At the foot of a folding keel hangs a streamlined weight in two halves, port and starboard. This is the port half; 12 are needed a year.

- Each half should weigh at least 10 kg and make little drag.
- The keel blade is a plate 20 mm thick and 90 mm wide, fore and aft. It comes in from above and ends 25 mm below the bulb's axis, its lower corners rounded to a radius of 8 mm.
- Two M12 x 80 bolts pass through the blade on that axis, 23 and 67 mm ahead of its aft edge. Their heads bear in the starboard half, 46 mm from the centre plane.
- The halves must grip the blade without shake. A grounding puts up to 590 N on the bulb.
- With the keel folded, the bulb's tail points up into a recess in the hull, whose ceiling is 171 mm aft of the blade's aft edge.
- It is always in sea water, and may scrape on stones.

A round, heavy body in small numbers is a job for sand casting. Cast iron is dense, cheap and hard enough to scrape, and it holds a thread, so this half needs no nuts. Paint protects it until stones scrape it off. Bare iron then loses about 0.1 mm a year to the sea, which so thick a body can bear until it is painted again.

The whole bulb is 420 mm long and 128 mm in diameter, with an elliptical nose and a slim tail. The tail ends 167 mm behind the blade's aft edge, 4 mm short of the ceiling. A sand casting of this length can be 3 mm or more out, so pocket and threads must be set out from the tail's end, which leaves the scatter to the nose. A half comes to about 1.6 litres; at 7.2 kg per litre that is 11.5 kg.

The casting's flat face lies 1 mm off the centre plane. A pocket milled 9 mm deep takes half of the blade's thickness, with 0.3 mm of play at its edges. So 2 mm stay open between the halves, and the bolts clamp the blade and not iron on iron.

Two M12 threads, 27 mm deep, start in the pocket's floor. The bolts reach 24 mm into them, two diameters, and the holes end well inside the skin.

CAD program (CadQuery, mm):

```python
"""Port bulb. X runs forward along the bulb's axis, Y to port from the centre plane, Z up; x = 0 lies 115 mm aft of the blade's aft edge."""

import math
import cadquery as cq

COARSE = {3: 0.5, 4: 0.7, 5: 0.8, 6: 1, 8: 1.25, 10: 1.5, 12: 1.75, 16: 2}
BLADE_T = 20
BLADE_AFT = 115
BLADE_FORE = 205
BLADE_TOE = 25
BULB_L, BULB_D, BULB_TAIL, BULB_FULLEST, BULB_BOLT_XS = 420, 128, -52, 0.42, (138, 182)


def spread(first, last, count):
    return [first + (last - first) * k / (count - 1) for k in range(count)]


def tapped(at, size, depth):
    """A thread, its core hole drilled three pitches deeper."""
    pitch = COARSE[size]
    r = round((size - pitch) * 20) / 40
    end = depth + 3 * pitch
    return (
        cq.Workplane("XY")
        .polyline([(0, -1), (size / 2, -1), (size / 2, depth), (r, depth), (r, end), (0, end + 0.6 * r)])
        .close()
        .revolve(360, (0, 0), (0, 1))
        .translate(at)
    )


def bulb_body():
    """About X: an elliptical nose and a parabolic tail."""
    nose, r = BULB_FULLEST * BULB_L, BULB_D / 2
    fullest, tail = BULB_TAIL + BULB_L - nose, BULB_L - nose
    points = [(fullest - tail * k, 6 + (r - 6) * (1 - k ** 2.4)) for k in spread(1, 0, 7)[:-1]]
    points += [(fullest + nose * math.sin(a), r * math.cos(a)) for a in spread(0, math.pi / 2, 7)[:-1]]
    points.append((fullest + nose, 0))
    start = (points[1][0] - points[0][0], points[1][1] - points[0][1])
    return (
        cq.Workplane("XZ")
        .moveTo(points[0][0], 0)
        .lineTo(*points[0])
        .spline(points[1:], tangents=[start, (0, -1)], includeCurrent=True)
        .close()
        .revolve(360, (0, 0), (1, 0))
    )


BULB_GAP = 1
POCKET_PLAY = 0.3
POCKET_CORNER = 6.5
BULB_POCKET = (BLADE_AFT - POCKET_PLAY, BLADE_FORE + POCKET_PLAY, -BLADE_TOE - POCKET_PLAY, BULB_D)  # x from, to; z from, to

port_side = (
    cq.Workplane("XY")
    .box(2 * BULB_L, BULB_D, 2 * BULB_D, centered=(True, False, True))
    .translate((0, BULB_GAP, 0))
)

x0, x1, z0, z1 = BULB_POCKET
pocket = (
    cq.Workplane("XY")
    .box(x1 - x0, BLADE_T, z1 - z0)
    .edges("|Y")
    .fillet(POCKET_CORNER)
    .translate(((x0 + x1) / 2, 0, (z0 + z1) / 2))
)

half = bulb_body().intersect(port_side).cut(pocket)
for x in BULB_BOLT_XS:
    half = half.cut(tapped((x, BLADE_T / 2, 0), 12, 27))

result = half
```
